Inside each half of an unmanned aircraft's tailplane, the innermost rib joins the skins to a 16 mm carbon tube that carries the half on the fuselage. Measured forward from the elevator's hinge axis, a 6 mm plywood spar ends at 9 mm, the tube's centre is at 135 mm on the chord line, and the leading edge is at 222 mm. Glass tape covers the inside of the leading edge for 8 mm. Four full-depth stringers, 3 mm thick, cross the rib with their front faces at 49, 87, 124 and 163 mm. The section is symmetrical, 10 % thick on a 297 mm chord, under 1.28 mm skins. The whole half carries 175 N of air load. Annual need: 24.

I cut the rib from 6 mm plywood by laser, since slots, holes and outline then come from one pass. The outline lies 1.45 mm under the surface, which is the skin plus 0.17 mm for glue. It starts 10 mm behind the leading edge, clear of the tape.

The tube passes through a 16.3 mm hole. The air load presses the tube against one side of it. Even if this rib took all 175 N, glue and wood would bear it on 16 × 6 = 96 mm², or 1.8 MPa, far below what plywood stands.

The stringers drop in from above, into 3.2 mm slots that start 3.8 mm above the chord. Halving them there leaves the rib more than half its depth under each slot. The slot at 124 mm leaves 3.4 mm of wood beside the tube's hole, the tightest place.

A 5 × 5 mm tab locates the rib in the spar. Two windows, 8 mm high, lighten it between the three rearmost stringers.

The model, in build123d:

```python
"""Tailplane rib 1."""

import functools
import math
from build123d import *

SHELL_BOND = 0.17
PLY = 6
EDGE_LAND = 1  # half the thickness of a trailing edge
HINGE_GAP = 3
TAIL_TAPE = 8
TAIL_SKIN, TAIL_THICK = 1.28, 0.10  # the wall as it leaves the tool
TAIL_CORE = TAIL_SKIN + SHELL_BOND
TAIL = [(0, -228), (585, -174)]  # along the hinge, leading edge
ELEVATOR_CHORD = 75
TAIL_TUBE_X, TAIL_TUBE_D, TAIL_RIB_Y = -135, 16, (62, 285, 566)
TAIL_STRINGER_T = 3
TAILPLANE_LAP = 4
TAILPLANE_STRINGERS = (-49, -87, -124, -163)  # front faces, from the hinge
TAIL_TAB = (5, 5)
CUT = Mode.SUBTRACT
piece = functools.cache


def block(x, y, z):
    return Solid.make_box(x[1] - x[0], y[1] - y[0], z[1] - z[0], Plane((x[0], y[0], z[0])))


def straight(rows, at):
    """The row at this value of its first column, on straight lines between the rows and past their ends."""
    a, b = next((pair for pair in zip(rows, rows[1:]) if at <= pair[1][0]), rows[-2:])
    return tuple(u + (v - u) * (at - a[0]) / (b[0] - a[0]) for u, v in zip(a, b))


def steps(first, last, count):
    return [first + (last - first) * k / (count - 1) for k in range(count)]


def ordinate(u, chord, thick, camber, face):
    """The height of the upper (1) or lower (-1) face at u of the chord."""
    if camber and face < 0 and u > 0.5:
        return -EDGE_LAND + (ordinate(0.5, chord, thick, camber, face) + EDGE_LAND) * 2 * (1 - u)
    half = 5 * thick * (0.2969 * math.sqrt(u) - 0.126 * u - 0.3516 * u ** 2 + 0.2843 * u ** 3 - 0.1036 * u ** 4)
    mean = camber * ((0.8 * u - u * u) / 0.16 if u < 0.4 else (0.2 + 0.8 * u - u * u) / 0.36)
    return chord * (mean + face * half) + face * EDGE_LAND * (1 - max(1 - 2 * u, 0) ** 2)


def foil_point(station, u, face, wall):
    y, nose, tail, thick, camber = station
    chord = tail - nose
    z, before, after = (ordinate(v, chord, thick, camber, face) for v in (u, max(u - 1e-6, 0), u + 1e-6))
    way = Vector(-1, 0, 0) if u == 0 else Vector(before - after, 0, 2e-6 * chord).normalized() * face
    return Vector(nose + u * chord, y, z) - way * wall


def foil_edges(station, face, wall):
    """One face of an aerofoil from the nose aft; under the skin it ends where it meets the chord."""
    end = 1.0
    while face * foil_point(station, end, face, wall).Z < 0.1:
        end -= 0.001
    flat = station[4] and face < 0
    points = [foil_point(station, (0.5 if flat else end) * q * q, face, wall) for q in steps(0, 1, 13)]
    edges = [Edge.make_spline(points, parameters=list(range(13)))]
    return edges + [Edge.make_line(points[-1], foil_point(station, end, face, wall))] if flat else edges


def foil(station, wall=0.0, face=0, rim=0):
    """An aerofoil's outline: whole, or one face closed along the chord, or by a rim past it."""
    if not face:
        upper, lower = foil_edges(station, 1, wall), foil_edges(station, -1, wall)
        return Wire([*upper, Edge.make_line(upper[-1] @ 1, lower[-1] @ 1), *lower])
    edges = foil_edges(station, face, wall)
    nose, tail = edges[0] @ 0, edges[-1] @ 1
    back = [tail, Vector(tail.X + rim / 10, tail.Y, -face * rim), *([Vector(nose.X - rim / 10, nose.Y, -face * rim)] if rim else []), nose]
    return Wire(edges + [Edge.make_line(a, b) for a, b in zip(back, back[1:])])


def tail_station(y):
    return (*straight(TAIL, y), ELEVATOR_CHORD, TAIL_THICK, 0)


def rib_outline(station, wall, front, rear):
    """A rib's outline on XY, between two cuts."""
    return (Face(foil((0, *station[1:]), wall)) & block((front, rear), (-1, 1), (-99, 99))).faces()[0].rotate(Axis.X, -90)


def flat(sketch, thickness):
    """Inside a BuildPart: a sheet piece from its sketch."""
    extrude(Pos(0, thickness / 2, 0) * sketch.sketch, thickness, dir=(0, -1, 0))


def window(x, y, radius, mode=CUT):
    """Inside a BuildSketch: a rounded rectangle between these limits."""
    with Locations(((x[0] + x[1]) / 2, (y[0] + y[1]) / 2)):
        if radius:
            RectangleRounded(x[1] - x[0], y[1] - y[0], radius, mode=mode)
        else:
            Rectangle(x[1] - x[0], y[1] - y[0], mode=mode)


def holes_at(points, d):
    with Locations(*points):
        Circle(d / 2, mode=CUT)


TAIL_SPAR_X = -HINGE_GAP - PLY


@piece
def make_tailplane_rib(k):
    station = tail_station(TAIL_RIB_Y[k] + PLY / 2)
    with BuildPart() as part:
        with BuildSketch(Plane.XZ) as outline:
            add(rib_outline(station, TAIL_CORE, station[1] + TAIL_TAPE + 2, TAIL_SPAR_X))
            window((TAIL_SPAR_X - 1, TAIL_SPAR_X + TAIL_TAB[0]), (-TAIL_TAB[1] / 2, TAIL_TAB[1] / 2), 0, Mode.ADD)
            if k < 2:
                holes_at([(TAIL_TUBE_X, 0)], TAIL_TUBE_D + 0.3)
                for x in TAILPLANE_STRINGERS:
                    window((x - 0.1, x + TAIL_STRINGER_T + 0.1), (TAILPLANE_LAP - 0.2, 30), 0)
            for rear, front in zip(TAILPLANE_STRINGERS, TAILPLANE_STRINGERS[1:3]):
                window((front + TAIL_STRINGER_T + 7, rear - 7), (-4, 4), 3.5)
        flat(outline, PLY)
    return part.part


result = make_tailplane_rib(0)
```
